Children steer a toy robot through this front shell, which guides the keys and carries the circuit board. Positions are x from the midline and y from the lower edge, heights from the joint with the rear shell, 120 x 77 mm in outline: round keys of 19.2 mm at (±32.5, 62) and 16 mm at (-20, 41.7) move 1.1 mm, with flanges whose tops rest at 5.4 mm, 2 mm lugs on their lower side and tops at 11.5 mm; an oval rocker, 26 x 12 mm, tilts at (26, 41.7) on 2 mm trunnions at 5.2 mm. The board's face lies at -0.2 mm with screws at (±19, 54), an indicator shines at (0, 64.6), an infrared window 47.2 mm wide stands in the upper edge, its foot at y = 68 mm and its front face 5 mm above the joint, rear screws arrive at -2 mm at (±17.5, 64) and (±41, 20.5), and a door nut at (-31.5, 36) must be stopped at -10.8 mm. It must survive 900 mm drops; 200,000 a year.

The keys decide the shell. Its face stands 9 mm above the joint, so they rise 2.5 mm and still show 1.4 mm when pressed. Each round key slides in a guide with 0.25 mm of play a side. The guide's lower end stops the flange, and a slot in it takes the lug so the key can't turn. Dishes 23.6 mm across lead the thumbs to the two large keys.

The rocker's trunnions lie in open notches, so it drops in from behind like the keys. A flared 3.4 mm hole shows the indicator.

All bosses hang from the inside: two for the board, four for the rear shell. A tube reaches down behind the door's nut, so the screw can't push it out of its pocket; its bore leaves room for the screw's tip.

The walls are 1.5 mm of ABS, but only 1.1 mm over the two grips, whose faces are sunk 0.4 mm. No sum here shows that they take the drops, so the first controllers, with their cells in, must be dropped from 900 mm, on the grips too. Guides, dishes and bosses all draw along one line, so the mould has no slides.

The model, in FreeCAD:

```python
"""Controller front."""

import math

import FreeCAD as App
import Part
from FreeCAD import Vector

WALL = 1.5
RIB = 1.2
DRAFT = 1
LEAST_DRAFT = 0.6
SLIP = 0.1
PILOT_D = 1.8
BOSS_D = 4.8
NUT_H = 2
WASHER_T = 0.5
BOARD_T = 1.2
FAR = 200  # reach of trimming bodies
AAA_EAR = (-31.5, 0)
EAR_SINK = 2.3
EAR_SEAT_Z = EAR_SINK + RIB + WASHER_T
NUT_Z = EAR_SEAT_Z + WALL
NUT_FLOAT = 0.7
TIP_ROOM = 3
NUT_STOP_Z = NUT_Z + NUT_H + NUT_FLOAT
PAD_FRONT = 9
PAD_BACK = 19
PAD = [(0, 17.7), (13.2, 17.2), (26.2, 13.4), (37, 4.3), (48.3, 0), (58.1, 6), (60.2, 17), (56.7, 42.5), (49.8, 64), (42.8, 74), (32.5, 77), (24, 75.9), (13, 72.9), (0, 71.6)]
PAD_EDGE, GRIP_LINE, GRIP_STEP = (3.5, 7), [(25.4, 10), (52.6, 64)], 0.4
PAD_SCREWS, PAD_SCREW_Z, PAD_BAY_Y = [(17.5, 64), (-17.5, 64), (41, 20.5), (-41, 20.5)], -2, 36
PAD_NUT = (AAA_EAR[0], PAD_BAY_Y + AAA_EAR[1])
PUNCH_AT, PUNCH_D, DISH_D = (32.5, 62), 19.2, 23.6
FORWARD_AT, FORWARD_D = (-20, 41.7), 16
ROCKER_AT = (26, 41.7)
ROCKER = (13, 6)
KEY_FOOT = 4.2
KEY_GAP = 0.25
KEY_LUG = 2
INDICATOR_AT, INDICATOR_HOLE = (0, 64.6), 3.4
WINDOW, WINDOW_FOOT, WINDOW_HALF = [(23.6, 75.3), (19, 77.4), (13, 80.4), (6.5, 81.7), (0, 82)], 68, 5
PAD_BOARD_Z, PAD_BOARD_SCREWS = -1.4, [(19, 54), (-19, 54)]


def tan(degrees):
    return math.tan(math.radians(degrees))


def polar(radius, degrees):
    return radius * math.cos(math.radians(degrees)), radius * math.sin(math.radians(degrees))


def flipped(points):
    return [(-x, y) for x, y in reversed(points)]


def both(half):
    """A whole outline from its right half."""
    return [*half, *(p for p in flipped(half) if p[0])]


def oblong(at, width, height):
    return [(at[0] + u * width / 2, at[1] + v * height / 2) for u, v in ((-1, -1), (1, -1), (1, 1), (-1, 1))]


def beside(before, point, after, by):
    """A corner of a line, moved to the line's left."""
    a = (Vector(*point, 0) - Vector(*before, 0)).normalize()
    b = (Vector(*after, 0) - Vector(*point, 0)).normalize()
    way = (a + b) * (by / (1 + a.dot(b)))
    return point[0] - way.y, point[1] + way.x


def inset(points, by):
    following = [*points[1:], points[0]]
    turn = math.copysign(1, sum(a[0] * b[1] - a[1] * b[0] for a, b in zip(points, following)))
    return [beside(a, p, b, by * turn) for a, p, b in zip([points[-1], *points], points, following)]


def ring(points, z=0):
    return Part.makePolygon([Vector(x, y, z) for x, y in [*points, points[0]]])


def curve(points, z, like):
    """A smooth closed line; curves that are lofted together take their spacing from one outline."""
    steps = [math.dist(a, b) for a, b in zip(like, [*like[1:], like[0]])]
    spline = Part.BSplineCurve()
    spline.interpolate(
        Points=[Vector(x, y, z) for x, y in points],
        PeriodicFlag=True,
        Parameters=[sum(steps[:k], 0.0) for k in range(len(steps) + 1)],
    )
    return Part.Wire([spline.toShape()])


def prism(points, z0, z1, draft=DRAFT):
    """An outline at z0, drawn to z1 with its draft."""
    if not draft:
        return Part.Face(ring(points, z0)).extrude(Vector(0, 0, z1 - z0))
    return Part.makeLoft([ring(points, z0), ring(inset(points, abs(z1 - z0) * tan(draft)), z1)], True, True)


def post(at, d, z0, z1, draft=DRAFT):
    """A round post or core pin, d across at z0."""
    base, way, length = Vector(*at, z0), Vector(0, 0, math.copysign(1, z1 - z0)), abs(z1 - z0)
    if not draft:
        return Part.makeCylinder(d / 2, length, base, way)
    return Part.makeCone(d / 2, d / 2 - length * tan(draft), length, base, way)


def through(points, y0=-FAR, y1=FAR):
    """An outline in X and Z, drawn along Y."""
    outline = Part.makePolygon([Vector(x, y0, z) for x, z in [*points, points[0]]])
    return Part.Face(outline).extrude(Vector(0, y1 - y0, 0))


def sides(points):
    return points, flipped(points)


def pad_body(height, edge, wall=0):
    """One shell of the controller, from the seam to its face, with a rounded edge."""
    outline, top, r = both(PAD), height - wall, edge - wall
    knee = wall + (top - r) * tan(1.5 * DRAFT)
    body = Part.makeLoft([curve(inset(outline, wall), 0, outline), curve(inset(outline, knee), top - r, outline)], True, True)
    sections = [curve(inset(outline, knee + r - polar(r, a)[0] + a / 900), top - r + polar(r, a)[1], outline) for a in (0, 22, 44, 66, 88)]
    rounding = Part.makeLoft(sections, True, False, False, 8)
    return body.fuse(rounding)


def front_body(wall=0):
    return pad_body(PAD_FRONT, PAD_EDGE[0], wall)


def window_notch():
    x, z = WINDOW[0][0] + SLIP, WINDOW_HALF + SLIP
    return through(both([(x, -z), (x + z * tan(3), 0), (x, z)]), WINDOW_FOOT, FAR)


def ellipse_post(at, radii, z0, z1, draft=DRAFT):
    less = abs(z1 - z0) * tan(draft)
    return Part.makeLoft([Part.Wire([Part.Ellipse(Vector(*at, z), radii[0] - d, radii[1] - d).toShape()]) for z, d in ((z0, 0), (z1, less))], True, True)


def trunnion_slot(at, z, d, length):
    """A round-topped slot along Y, open downwards."""
    x, y, r = at[0], at[1] - length / 2, d / 2
    sides_and_foot = Part.makePolygon([Vector(x - r, y, z), Vector(x - r, y, z - 2), Vector(x + r, y, z - 2), Vector(x + r, y, z)])
    top = Part.Arc(Vector(x + r, y, z), Vector(x, y, z + r), Vector(x - r, y, z)).toShape()
    return Part.Face(Part.Wire([*sides_and_foot.Edges, top])).extrude(Vector(0, length, 0))


ROUND_KEYS = [(PUNCH_AT, PUNCH_D), ((-PUNCH_AT[0], PUNCH_AT[1]), PUNCH_D), (FORWARD_AT, FORWARD_D)]
GUIDE_Z = KEY_FOOT + RIB
MAT_Z = PAD_BOARD_Z + BOARD_T
TRUNNION_Z, TRUNNION_D = KEY_FOOT + 1, 2

ceiling = PAD_FRONT - WALL
(x0, y0), (x1, y1) = GRIP_LINE
shell = front_body()
shell = shell.cut([prism(grip, PAD_FRONT - GRIP_STEP, PAD_FRONT + 1, 0) for grip in sides([(x0, y0), (x0, -5), (70, -5), (70, y1), (x1, y1)])])
shell = shell.cut([front_body(WALL), window_notch()])

# guides of the keys, each with a slot that keeps its key upright
guide_limit = front_body(WALL / 2)
for at, d in ROUND_KEYS:
    shell = shell.fuse(post(at, d + 2 * (KEY_GAP + RIB), GUIDE_Z, ceiling + 0.5, -8).common(guide_limit))
    shell = shell.cut([
        post(at, d + 2 * KEY_GAP, GUIDE_Z, PAD_FRONT, LEAST_DRAFT),
        prism(oblong((at[0], at[1] - d / 2 - 1), KEY_LUG + 2 * KEY_GAP, 3), 0, ceiling - 0.2, 0),
    ])
dish_draft = -math.degrees(math.atan((DISH_D - PUNCH_D) / 2.2))
shell = shell.cut([post(at, PUNCH_D, PAD_FRONT - 1.1, PAD_FRONT + 0.1, dish_draft) for at, _ in ROUND_KEYS[:2]])
shell = shell.fuse(ellipse_post(ROCKER_AT, [r + 2 * KEY_GAP + RIB for r in ROCKER], ceiling + 0.5, KEY_FOOT - 0.2))
shell = shell.cut(ellipse_post(ROCKER_AT, (ROCKER[0] + 0.7, ROCKER[1] + KEY_GAP), 0, PAD_FRONT + 0.1, LEAST_DRAFT))
shell = shell.cut(trunnion_slot(ROCKER_AT, TRUNNION_Z, TRUNNION_D + 2 * SLIP, 20))
shell = shell.cut([
    post(INDICATOR_AT, INDICATOR_HOLE, ceiling - 1, PAD_FRONT, 0),
    post(INDICATOR_AT, INDICATOR_HOLE, PAD_FRONT - 0.5, PAD_FRONT, -45),
])

# bosses for thread-forming screws, with cored pilot holes
for at, tip in [*((at, PAD_SCREW_Z) for at in PAD_SCREWS), *((at, MAT_Z) for at in PAD_BOARD_SCREWS)]:
    shell = shell.fuse(post(at, BOSS_D, tip, ceiling + 0.5, -LEAST_DRAFT))
    shell = shell.cut(post(at, PILOT_D, tip, ceiling - 0.2, LEAST_DRAFT))

# a tube stands behind the door's nut
shell = shell.fuse(post(PAD_NUT, BOSS_D, NUT_STOP_Z - PAD_BACK, ceiling + 0.5, -LEAST_DRAFT))
shell = shell.cut(post(PAD_NUT, TIP_ROOM, NUT_STOP_Z - PAD_BACK, ceiling, LEAST_DRAFT))

# ledges under the window, opposite the back's screw wells
shell = shell.fuse([prism(oblong((x, WINDOW_FOOT - 1.15), RIB, 2), WINDOW_HALF / 2, ceiling + 0.5, -LEAST_DRAFT) for x, _ in PAD_SCREWS[:2]])

result = shell.removeSplitter()
Part.show(result)
```
